We need the large gear of a gearmotor's first stage, one a motor, 10,000 a year. It runs at 500 rpm in oil, in both directions.

Let z = 0 be the face that runs on the rear thrust washer, with z pointing forward.

- Motor pinion: 11 teeth, normal module 0.8, 20° pressure angle, right-hand 20° helix, profile shift +0.3, z = 1 to 14, axis 28.09 mm away. The ratio is 11:55.
- Own shaft: 12.03 mm seat from z = 0.7 to a shoulder at 13. A 4 × 4 × 10 mm key, centred at 7, stands 1.5 mm out of it.
- Thrust washer: 24 mm across. The wheel, not the shaft, must bear on it.
- Next shaft, 31.5 mm away: 13 mm thick, with a 24 mm washer level with ours. Its own wheel begins at z = 15.

The load is 3.55 N m with 55 N of thrust either way, doubled at a jam.

The pinion settles the teeth: 55 of module 0.8, with a left-hand 20° helix and a shift of −0.3 that balances the pinion's +0.3. The wheel is turned from 16MnCr5, broached, hobbed and case hardened, since the flanks roll all day.

The teeth are 11 mm wide and end 1 mm inside the pinion's on both sides, so end play costs no contact.

A plain disc starting at z = 0 would rub the next shaft's washer. That washer comes within 31.5 − 12 = 19.5 mm of this axis, and the rim reaches 24 mm. The teeth therefore start at 2 mm, and a 21 mm collar reaches back to the wheel's own washer.

A broached keyway runs right through, and its open end would scrape the washer. A recess 16.5 mm across and 0.5 mm deep takes in the keyway's corners, which lie on 16.1 mm. An unbroken ring 2.25 mm wide is left to carry the thrust: 110 N / 132 mm² = 0.8 MPa at a jam.

The model, in CadQuery:

```python
"""First wheel."""

import math
import cadquery as cq

BACKLASH = 0.06
module, teeth, shift, helix, z0, z1 = 0.8, 55, -0.3, -20, 2, 13
bore, key, hub_depth = 12, 4, 1.8  # DIN 6885 A keys
FIRST_COLLAR_D = 21
COLLAR_RECESS_D = 16.5
COLLAR_RECESS = 0.5
EDGE = 0.4


def tan(degrees):
    return math.tan(math.radians(degrees))


def polar(r, angle):
    return r * math.cos(math.radians(angle)), r * math.sin(math.radians(angle))


width = z1 - z0
pitch_r = module * teeth / math.cos(math.radians(helix)) / 2
tip_d = 2 * (pitch_r + module * (1 + shift))
twist = math.degrees(width * tan(helix) / pitch_r)


def tooth_gap():
    """The room between two involute teeth; at z0 a tooth is centred on +x."""
    slope = tan(20) / math.cos(math.radians(helix))
    base, root, top = pitch_r / math.hypot(1, slope), pitch_r - module * (1.25 - shift), tip_d / 2 + module / 10
    involute = lambda t: t - math.atan(t)
    half_tooth = (math.pi / 2 + 2 * shift * tan(20)) / teeth - BACKLASH / (2 * pitch_r) + involute(slope)
    half_gap = lambda at: 180 / teeth - math.degrees(half_tooth - involute(math.sqrt(max((at / base) ** 2 - 1, 0))))
    foot = root + module / 4
    flanks = [[polar(at, 180 / teeth + side * half_gap(at)) for at in (foot + (top - foot) * k / 5 for k in range(6))] for side in (-1, 1)]
    return (
        cq.Workplane("XY", origin=(0, 0, z0))
        .spline(flanks[0])
        .threePointArc(polar(top, 180 / teeth), flanks[1][-1])
        .spline(flanks[1][::-1])
        .threePointArc(polar(root, 180 / teeth), flanks[0][0])
        .close()
        .twistExtrude(width, twist)
    )


blank = (
    cq.Workplane("XY", origin=(0, 0, z0))
    .circle(tip_d / 2)
    .extrude(width)
    .faces("<Z").workplane()
    .circle(FIRST_COLLAR_D / 2)
    .extrude(z0)
    .faces("<Z").workplane()
    .circle(COLLAR_RECESS_D / 2)
    .cutBlind(-COLLAR_RECESS)
    .faces(">Z").workplane()
    .hole(bore)
    .edges("%CIRCLE")
    .filter(lambda e: all(abs(2 * e.radius() - d) > 1e-6 for d in (FIRST_COLLAR_D, COLLAR_RECESS_D)))
    .chamfer(EDGE)
)

keyway = cq.Workplane("XY").box(bore / 2 + hub_depth, key, z1, centered=(False, True, False))

gap = tooth_gap().val()
gaps = cq.Workplane("XY").polarArray(0, 0, 360, teeth).eachpoint(lambda loc: gap.moved(loc))

result = blank.cut(keyway).cut(gaps)
```
